We need an adjustable end for the push rod of a breaker pole, 4,500 a year. It connects a pin to the sleeve above it, and it sets the contact gap, which may stray by no more than 1 mm.

Datum is the pin's axis. The pin is Ø10 and lies across the rod, between two links whose inner faces are 8.4 mm apart. The sleeve's foot is 46.5 mm above the pin at the middle setting. The sleeve is tapped M12 x 1.25, with 25 mm of full thread, and a lock nut 6 mm thick goes under it. Outside the links stand two fixed cheeks, with inner faces 20 mm apart. Their slots guide a roller on each end of the pin, and their windows let spanners reach the nut and the sleeve. To adjust, the fitter takes out the pin and its rollers, swings the links clear, turns your part between the cheeks and puts everything back.

The rod pushes up with 2,000 N, 10,000 times in its life, in a dry box that may see condensation.

Because the pin has to go back in, the eye can only be set in half turns. With a pitch of 1.25 that is 0.63 mm a step, so the gap comes within about 0.3 mm of its target.

The head is Ø18, milled to 8 mm thick over 24 mm, and so runs between the links with 0.2 mm on each side. Once the links are swung clear, it turns between the cheeks with 1 mm on each side. The reamed 10 mm eye sees 2,000 / (10 x 8) = 25 MPa from the pin.

The shank reaches 68 mm above the pin. That puts 21.5 mm of thread into the sleeve and leaves 3.5 mm to screw in further. The thread starts 30 mm above the pin, so the lock nut can be run back 10 mm while setting.

C45 is ample for these stresses. The part is turned from bar and zinc-plated against condensation.

The part in OpenSCAD (millimetres):

```openscad
// Rod eye. Screwed in or out by half turns between the cheeks, it sets the gap to within 0.3.

$fn = 96;

EYE_THREAD = 12;
EYE_HEAD = [18, -11, 12];  // diameter, foot, shoulder
EYE_FLAT_L = 24;
EYE_L = 68;
PIN_D = 10;
BAR_T = 8;

lead = 1;
eps = 0.01;

head = EYE_HEAD[0];
foot = EYE_HEAD[1];
shoulder = EYE_HEAD[2];

// The turned piece, with the outer edge chamfered at both ends.
module shaft() {
    rotate_extrude()
        polygon([
            [0, foot],
            [head / 2 - lead, foot],
            [head / 2, foot + lead],
            [head / 2, shoulder],
            [EYE_THREAD / 2, shoulder],
            [EYE_THREAD / 2, EYE_L - lead],
            [EYE_THREAD / 2 - lead, EYE_L],
            [0, EYE_L]
        ]);
}

module cross_hole(d, z, length = 80) {
    translate([0, 0, z])
        rotate([90, 0, 0])
            cylinder(d = d, h = length, center = true);
}

// Cuts both sides down to the width across, from the end face z0 up to z1.
module flats(z0, z1, across) {
    for (side = [0, 1])
        mirror([0, side, 0])
            translate([-20, across / 2, z0 - eps])
                cube([40, 20, z1 - z0 + eps]);
}

difference() {
    shaft();
    flats(foot, foot + EYE_FLAT_L, across = BAR_T);
    cross_hole(PIN_D, 0);
}
```
